Each ankle hinge of a leg brace turns on this part. A fork 12 mm wide overall straddles a hardened steel plate 4 mm thick, and all three have 8 mm H7 holes on one axis. From the far side an M5 screw closes the hinge; it has a 14 mm head and reaches 10 mm in from the fork's face. The hinge swings 20° each way at walking pace, with up to 3.8 kN across the axis from the plate, greased at assembly and exposed to sweat. On the near side there is 3 mm of free room outside the fork. A year's production takes 300.

The steel plate presses on a short length: 3,800 / (4 × 7.96) ≈ 120 MPa. That is high for a plain bearing but occurs only at the peaks of slow swings, so greased phosphor bronze suits it, and it runs well against hardened steel.

It is turned from bar. The shank is 7.96 mm, which leaves at least 0.04 mm for grease in the H7 holes, and 12 mm long, so it ends level with the fork's far face. An M5 thread runs right through and leaves a wall of about 1.5 mm. In double shear the tube sees 3,800 / (2 × 30) ≈ 63 MPa.

The head is 14 mm across and 2 mm high, and so covers the hole's rim by 3 mm. A slot 1.5 mm wide and 1 mm deep holds the bush while the screw is tightened. A 0.3 mm chamfer leads it in.

The part in FreeCAD (millimetres):

```python
"""Pivot bush."""

import FreeCAD as App
import Part
from FreeCAD import Vector

LEAD_IN = 0.3
JOINT_T = 12
BUSH_D = 7.96
PIVOT_HEAD_D, PIVOT_HEAD_H, PIVOT_HEAD_EDGE = 14, 2, 0.8
PIVOT_THREAD = 5
DRIVER_W, DRIVER_DEPTH = 1.5, 1


def pivot_head(shank):
    """A slotted head on z = 0 over a turned shank, given as (radius, z) from the head to the tip."""
    r = PIVOT_HEAD_D / 2
    points = [(0, PIVOT_HEAD_H), (0, shank[-1][1]), *shank[::-1], (r, 0), (r, PIVOT_HEAD_H - PIVOT_HEAD_EDGE), (r - PIVOT_HEAD_EDGE, PIVOT_HEAD_H)]
    profile = Part.makePolygon([Vector(x, 0, z) for x, z in points + points[:1]])
    pivot = Part.Face(profile).revolve(Vector(0, 0, 0), Vector(0, 0, 1), 360)
    slot = Part.makeBox(DRIVER_W, 2 * PIVOT_HEAD_D, DRIVER_DEPTH, Vector(-DRIVER_W / 2, -PIVOT_HEAD_D, PIVOT_HEAD_H - DRIVER_DEPTH))
    return pivot.cut(slot)


length = JOINT_T

r = BUSH_D / 2
bush = pivot_head([(r, 0), (r, LEAD_IN - length), (r - LEAD_IN, -length)])
bush = bush.cut(Part.makeCylinder(PIVOT_THREAD / 2, 3 * length, Vector(0, 0, -1.5 * length)))  # M5

result = bush
Part.show(result)
```
